We need an octocopter's base plate, 60 a year. From its centre and top face, y to the rear, eight arms 23 mm wide lie every 45°, each with a 7 mm slot under its root and two M3 bolts at 55 mm, 7.5 mm either side, ending 3.4 mm down; M3 screws from below enter them at 129 mm, on the diagonals also at 144 mm. The canopy (131 × 130 mm, its corners cut off at 41° to the x axis, 79.5 mm from the centre, wall 1.8 mm) takes M3 screws at ±59.5, ±35.5, the battery bay below at ±52, ±21 with 3 mm dowels at ±52, 0, a circuit board 6.3 mm up at 32 mm radius, ±22.5° from the x axis, and two battery sockets with 4 × 11 mm grip recesses lie at 62.5 mm, 67.5° and 112.5°; signal leads pass down between the front arms, where cooling air comes up from the bay's nose, and thrust and 75 N landings bend the arms upward.

Upward bending stretches the underside of each arm root, so the plate should reach out under the arms and share that tension. I give it eight fingers as wide as the arms, ending at 138 and 153 mm, just past their screws, with 5 mm radii at the roots.

It is a filament print in PETG, 4 mm thick and flat on the bed, so that strands run along the fingers. At 276 mm across it is still one piece.

The arm bolts pull upward, so their inserts go in from below and have heads, sunk flush in countersinks. A tongue 6.4 mm wide and 2.1 mm high guides each root by its slot. Low lips inside the canopy's side and front walls place it with 0.3 mm of play; its countersunk screws keep it from sliding forward. Four bosses carry the board, two small keys locate the pack sockets, and two 14 × 10 mm slots with bevelled rims pass the signal leads and the air.

The part in CadQuery (millimetres):

```python
"""Hub. The floor of the body, with a finger under each arm."""

import math
import cadquery as cq

PITCH = 230
ARM_ANGLES = range(0, 360, 45)
SHORT_ANGLES, LONG_ANGLES = ARM_ANGLES[::2], ARM_ANGLES[1::2]
GAP_ANGLES = [angle + 22.5 for angle in ARM_ANGLES]
PLAY = 0.3
LEAD_IN, HOLE_LEAD_IN = 0.5, 0.3
M3_CLEAR = 3.4
M3_SINK = 6.8
INSERT_D, INSERT_L, BOSS_D = 4, 4, 8
INSERT_HEAD_D = 6
DOWEL_HOLE = 3.3
ARM_W = 23
BOLT_R, BOLT_SIDE = 55, 7.5
WIRE_SLOT_W = 7
HUB_T = 4
SHORT_FINGER, LONG_FINGER, FINGER_BEVEL, FINGER_ROOT_R = 138, 153, 2, 5
FINGER_SCREW_R = (129, 144)  # short arms take the first, long arms both
TONGUE_IN, TONGUE_L, TONGUE_H = 54, 12, 2.1
LIP_T, LIP_H, LIP_L, LIP_SIDE, FRONT_LIP_X = 1.5, 2.4, 10, 23, 37
WAY_R, WAY_L, WAY_W = 60, 14, 10
WAY_ANGLES = (GAP_ANGLES[6], GAP_ANGLES[5])  # between the front arms: at +x, at -x
FEED_ANGLES = (GAP_ANGLES[1], GAP_ANGLES[2])  # between the rear arms: at +x, at -x
CANOPY_VAULTS = [(0, 65.5, 35), (90, 65, 14), (49, 79.5, 27), (-49, 79.5, 27)]
CANOPY_WALL = 1.8
CANOPY_SCREWS = (119, 71)
NOSE_Y = -119
BAY_SCREWS = (104, 42)
BOARD_Z = 6.3
BOARD_SCREW_R = 32
BOARD_SCREW_ANGLES = [GAP_ANGLES[k] for k in (0, 3, 4, 7)]
XT90_RECESS, XT90_RECESS_AT = (4, 11, 0.6), 17.5  # the grip recess in each flat face, so far behind the mouth
PACK_SOCKET_R, KEY_PLAY = 80, 0.2


def polar(radius, angle, side=0):
    """The point at radius along angle, and side to the left of that line."""
    turn = math.radians(angle)
    return radius * math.cos(turn) - side * math.sin(turn), radius * math.sin(turn) + side * math.cos(turn)


def corners(width, length):
    return [(x * width / 2, y * length / 2) for x in (1, -1) for y in (1, -1)]


def finger(angle):
    return SHORT_FINGER if angle in SHORT_ANGLES else LONG_FINGER


def turned(radius, angle):
    """The place at radius along angle, turned to face outward."""
    return cq.Location((*polar(radius, angle), 0), (0, 0, 1), angle)


ARM_BOLTS = [polar(BOLT_R, angle, side) for angle in ARM_ANGLES for side in (BOLT_SIDE, -BOLT_SIDE)]
FINGER_SCREWS = [polar(radius, angle) for radius, angles in zip(FINGER_SCREW_R, (ARM_ANGLES, LONG_ANGLES)) for angle in angles]
BOARD_SCREWS = [polar(BOARD_SCREW_R, angle) for angle in BOARD_SCREW_ANGLES]
SOCKET_KEYS = [turned(PACK_SOCKET_R - XT90_RECESS_AT, angle) for angle in FEED_ANGLES]
DOWELS = [(side * BAY_SCREWS[0] / 2, 0) for side in (1, -1)]


def bar(width, length, angle):
    """A bar as thick as the hub, turned about the middle."""
    return cq.Workplane("XY").rect(width, length).extrude(-HUB_T).rotate((0, 0, 0), (0, 0, 1), angle)


def canopy_plan():
    plan = bar(PITCH, PITCH, 0)
    for turn, half, _ in CANOPY_VAULTS:
        plan = plan.intersect(bar(2 * half, PITCH, turn))
    return plan


def on_way_rim(edge):
    middle = edge.Center()
    return any(math.dist((middle.x, middle.y), polar(WAY_R, angle)) < WAY_L / 2 for angle in WAY_ANGLES)


side_lip, front_lip = (half - CANOPY_WALL - PLAY - LIP_T / 2 for _, half, _ in CANOPY_VAULTS[:2])

outline = canopy_plan()
for angle in ARM_ANGLES[:4]:
    outline = outline.union(bar(2 * finger(angle), ARM_W, angle))

# out and back again rounds the fingers' roots
part = (
    outline.faces(">Z").wires().toPending()
    .offset2D(FINGER_ROOT_R)
    .offset2D(-FINGER_ROOT_R)
    .extrude(-HUB_T, combine=False)
)
part = part.edges("<Z").filter(lambda e: e.Center().Length > -NOSE_Y).chamfer(FINGER_BEVEL)

# lips inside the canopy's side and front walls
lips = (
    cq.Workplane("XY")
    .pushPoints(corners(2 * side_lip, 2 * LIP_SIDE))
    .rect(LIP_T, LIP_L)
    .pushPoints([(FRONT_LIP_X, -front_lip), (-FRONT_LIP_X, -front_lip)])
    .rect(LIP_L, LIP_T)
    .extrude(LIP_H)
    .edges(">Z").chamfer(LEAD_IN)
)

# a tongue in each arm's wire slot guides its root
tongues = (
    cq.Workplane("XY")
    .polarArray(TONGUE_IN + TONGUE_L / 2, 0, 360, len(ARM_ANGLES))
    .rect(TONGUE_L, WIRE_SLOT_W - 2 * PLAY)
    .extrude(TONGUE_H)
    .edges("|Z").fillet(2)
    .edges(">Z").chamfer(LEAD_IN)
)

# a key for each pack socket
keys = (
    cq.Workplane("XY")
    .pushPoints(SOCKET_KEYS)
    .rect(XT90_RECESS[0] - 2 * KEY_PLAY, XT90_RECESS[1] - 2 * KEY_PLAY)
    .extrude(XT90_RECESS[2])
)

# bosses for the board, and inserts for it, the arms and the bay
bosses = cq.Workplane("XY").pushPoints(BOARD_SCREWS).circle(BOSS_D / 2).extrude(BOARD_Z)
part = part.union(lips).union(tongues).union(keys).union(bosses)
part = (
    part.faces(">Z").workplane(origin=(0, 0, 0))
    .pushPoints(BOARD_SCREWS)
    .cskHole(INSERT_D, INSERT_D + 2 * HOLE_LEAD_IN, 90, depth=INSERT_L + 1)
)
part = (
    part.faces("<Z").workplane(origin=(0, 0, 0))
    .pushPoints(ARM_BOLTS)
    .cskHole(INSERT_D, INSERT_HEAD_D, 90, depth=HUB_T)
    .pushPoints(corners(*BAY_SCREWS))
    .cskHole(INSERT_D, INSERT_D + 2 * HOLE_LEAD_IN, 90, depth=HUB_T)
    .pushPoints(DOWELS)
    .cskHole(DOWEL_HOLE, DOWEL_HOLE + 2 * HOLE_LEAD_IN, 90, depth=HUB_T)
)

# ways for the signal leads and the air from the nose, with bevelled rims
ways = (
    cq.Workplane("XY")
    .pushPoints([turned(WAY_R, angle) for angle in WAY_ANGLES])
    .slot2D(WAY_L, WAY_W)
    .extrude(-HUB_T)
)
part = part.cut(ways)
part = part.edges("not |Z").filter(on_way_rim).chamfer(LEAD_IN)

# screw seats
part = (
    part.faces("<Z").workplane(origin=(0, 0, 0))
    .pushPoints(FINGER_SCREWS + corners(*CANOPY_SCREWS))
    .cskHole(M3_CLEAR, M3_SINK, 90, depth=HUB_T)
)

result = part
```
